- Shaft between the second and the third, last reduction in the lift joint of a walking robot's leg. A 46-tooth wheel drives the part, and the part drives the joint's 48-tooth gear.
- Datum: middle plane of the link.
- Bearings: bore 4 mm, inner ring 5.4 mm across, inner faces at ±11.4, outer faces of the plates at ±14.
- The wheel is steel, 4.5 mm wide, with a bore of 5.5 mm. It sits from -5.2 to -0.7 and must never slip.
- The joint's gear: module 0.5, 20 degrees, from 1.5 to 8.5, its axis 16.5 mm away.
- Torque: 1.09 N m with the motor stalled, in both directions.
- Grease, no cover, dry room.
- Yearly need: twelve.

With 48 teeth at 16.5 mm, module 0.5 leaves 18 teeth here. They carry the highest tooth force so far in the train: 1.09 / 0.0045 = 242 N. Over the full 7 mm width that is about 220 MPa at the root, so pinion and shaft are one piece of 42CrMo4.

The wheel can't be cut on the same piece without great waste of bar, so it is pressed on. Its seat is knurled to 5.6 mm for the 5.5 mm bore, and the knurl bites to carry the torque. The wheel slides on over the 5 mm shaft and stops against a 7 mm collar. That collar also keeps the two gear planes 2.2 mm apart, and it lies under the 7.75 mm root, clear of the hob.

The 4 mm journals have 5 mm shoulders, each 0.15 mm short of its bearing, so heat or a short spacer can't clamp the shaft. It is turned, knurled and hobbed.

The model, in FreeCAD:

```python
"""Middle shaft. The middle gear is pressed on its knurled seat."""

import math
import FreeCAD as App
import Part
from FreeCAD import Vector

SHEET = 2
LEAD_IN = 0.3


class Teeth:
    def __init__(self, number, module=0.5, angle=20, backlash=0.03):
        self.number = number
        self.module = module
        self.angle = angle
        self.backlash = backlash


MIDDLE_TEETH = Teeth(18)


def tip_d(teeth):
    return teeth.module * (teeth.number + 2)


class Bearing:
    def __init__(self, name, bore, d, flange_d, flange_t, inner_d, outer_bore):
        self.name = name
        self.bore = bore
        self.d = d
        self.flange_d = flange_d
        self.flange_t = flange_t
        self.inner_d = inner_d
        self.outer_bore = outer_bore


SHAFT_BEARING = Bearing("Shaft bearing", 4, 9, 10.3, 0.6, 5.4, 7.5)
JOURNAL_D = SHAFT_BEARING.bore
SHOULDER_D = 7
SHAFT_D = 5
SHAFT_FLANGE = SHAFT_BEARING.flange_t
SHAFT_PLAY = 0.15
LINK_GAP = 24
INNER = LINK_GAP / 2
OUTER = INNER + SHEET
SHAFT_FACE = INNER - SHAFT_FLANGE
SHAFT_END = SHAFT_FACE - SHAFT_PLAY
FAR_FROM, FAR_TO, NEAR_FROM, NEAR_TO = -6, 0, 1.5, 8.5  # the two planes of gears in a link
MIDDLE_SEAT_D, MIDDLE_FROM, MIDDLE_TO = 5.6, FAR_FROM + 0.8, FAR_TO - 0.7
MIDDLE_SHAFT = [(JOURNAL_D, -OUTER, -SHAFT_END), (SHAFT_D, -SHAFT_END, MIDDLE_FROM), (MIDDLE_SEAT_D, MIDDLE_FROM, MIDDLE_TO), (SHOULDER_D, MIDDLE_TO, NEAR_FROM),
                (tip_d(MIDDLE_TEETH), NEAR_FROM, NEAR_TO), (SHAFT_D, NEAR_TO, SHAFT_END), (JOURNAL_D, SHAFT_END, OUTER)]


def sin(degrees):
    return math.sin(math.radians(degrees))


def cos(degrees):
    return math.cos(math.radians(degrees))


def polar(radius, angle, z=0):
    return Vector(radius * cos(angle), radius * sin(angle), z)


def outline(steps):
    """The (radius, z) corners of a stepped piece, with a lead-in on each outer corner that stands out by more than two lead-ins."""
    points = []
    for k, (d, start, end) in enumerate(steps):
        r = d / 2
        before, after = (steps[j][0] / 2 if 0 <= j < len(steps) else 0 for j in (k - 1, k + 1))
        lead = [min(LEAD_IN, (end - start) / 4) if r - other > 2 * LEAD_IN else 0 for other in (before, after)]
        points += [(r - lead[0], start), (r, start + lead[0]), (r, end - lead[1]), (r - lead[1], end)]
    return list(dict.fromkeys(points))


def section(steps):
    """Half the section of a stepped piece, to revolve about z."""
    start, end = steps[0][1], steps[-1][2]
    corners = [Vector(r, 0, z) for r, z in outline(steps) + [(0, end), (0, start)]]
    return Part.Face(Part.makePolygon(corners + corners[:1]))


def tooth_gaps(teeth, z=0):
    """The gaps of an involute spur gear that has a tooth on +x."""
    pitch_r, step = teeth.module * teeth.number / 2, 360 / teeth.number
    base_r, root_r, out_r = pitch_r * cos(teeth.angle), pitch_r - 1.25 * teeth.module, pitch_r + 1.1 * teeth.module

    def involute(r):
        angle = math.acos(base_r / r)
        return math.degrees(math.tan(angle) - angle)

    def half_gap(r):
        return step / 4 + math.degrees(teeth.backlash / 2 / pitch_r) + involute(r) - involute(pitch_r)

    low_r = max(base_r, root_r)
    right, left = [Part.Arc(*[polar(r, way * half_gap(r), z) for r in (low_r, (low_r + out_r) / 2, out_r)]).toShape() for way in (-1, 1)]
    top = Part.Arc(*[polar(out_r, way * half_gap(out_r), z) for way in (-1, 0, 1)]).toShape()
    root = Part.makePolygon([polar(r, way * half_gap(low_r), z) for r, way in dict.fromkeys(((low_r, 1), (root_r, 1), (root_r, -1), (low_r, -1)))])
    gap = Part.Face(Part.Wire([right, top, left] + root.Edges))
    return [gap.rotated(Vector(0, 0, 0), Vector(0, 0, 1), (k + 0.5) * step) for k in range(teeth.number)]


def toothed(steps, teeth):
    """The step that carries the teeth: its first and last z."""
    return next((start, end) for d, start, end in steps if d == tip_d(teeth))


steps = MIDDLE_SHAFT
teeth = MIDDLE_TEETH

start, end = toothed(steps, teeth)
piece = section(steps).revolve(Vector(0, 0, 0), Vector(0, 0, 1), 360)
piece = piece.cut([gap.extrude(Vector(0, 0, end - start)) for gap in tooth_gaps(teeth, start)])

result = piece.removeSplitter()
Part.show(result)
```
